Behind a robot's elbow, a servo motor drives a thin rod through a jaw coupling, and this piece holds the motor in line with the rod. From the rear face of the motor plate, on the rod's axis: a 28 mm bearing stands out 4 mm and needs 0.3 mm of free room behind it; the 20 mm coupling fills 5 to 35 mm, and its last 10 mm grip the motor's shaft. The plate has four M4 threads on a 63 mm circle. The motor weighs 1.6 kg, has a 56 mm square flange with holes on the same circle, a 40 mm pilot 2.5 mm high and a shaft 35 mm long. Two other motors begin 32 mm below the axis. It turns at up to 6,000 rpm; yearly need, 400.

The length follows from the coupling. Its motor half starts 25 mm from the plate and the shaft is 35 mm long, so the flange belongs at 60 mm.

Alignment at 6,000 rpm decides the ends. One has a 28 mm seat that centres on the bearing's ring; it is 4.3 mm deep, which leaves the ring its 0.3 mm. The other has a 40 mm seat for the motor's pilot. Both seats are bored to H7 and, as they are cut from opposite ends, must be coaxial within 0.05 mm. Bores of 25 and 36 mm between them clear the coupling by at least 2.5 mm all round.

I mill it from 6061-T6 square bar. At 56 mm square it matches the motor and stays 4 mm clear of the motors below. Four plain holes run its whole length, so the same long screws clamp motor and stool to the plate, and the stool needs no threads.

The part in CadQuery (millimetres):

```python
"""Motor stool. z runs along the rod's axis, away from the motor: the plate's rear face lies at z = -108, and the motor's flange at z = -168."""

import cadquery as cq

CLEARANCE = {3: 3.4, 4: 4.5, 5: 5.5, 6: 6.6, 8: 9, 10: 11, 16: 17.5}
LEAD_IN = 0.5
WRIST_MOTOR = dict(frame=56, pilot=40, pcd=63, screw=4)
ARM_REAR = -100
PLATE_T = 8
STOOL_L = 60
MOTOR_Z = ARM_REAR - PLATE_T

stool = (
    cq.Workplane("XY", origin=(0, 0, MOTOR_Z - STOOL_L))
    .rect(WRIST_MOTOR["frame"], WRIST_MOTOR["frame"])
    .extrude(STOOL_L)
    .edges("|Z")
    .fillet(6)
)

# Stepped bores, with a lead-in at the mouth.
stool = (
    stool.faces(">Z")
    .workplane()
    .cboreHole(25, 28, 4.3, depth=22)
    .faces("<Z")
    .workplane()
    .cboreHole(36, WRIST_MOTOR["pilot"], 4, depth=40)
)
for end in (">Z", "<Z"):
    stool = stool.faces(end).edges("%CIRCLE").edges(cq.selectors.RadiusNthSelector(-1)).chamfer(LEAD_IN)

# Clearance holes
stool = (
    stool.faces(">Z")
    .workplane()
    .polarArray(WRIST_MOTOR["pcd"] / 2, 45, 360, 4)
    .hole(CLEARANCE[WRIST_MOTOR["screw"]])
)

result = stool
```
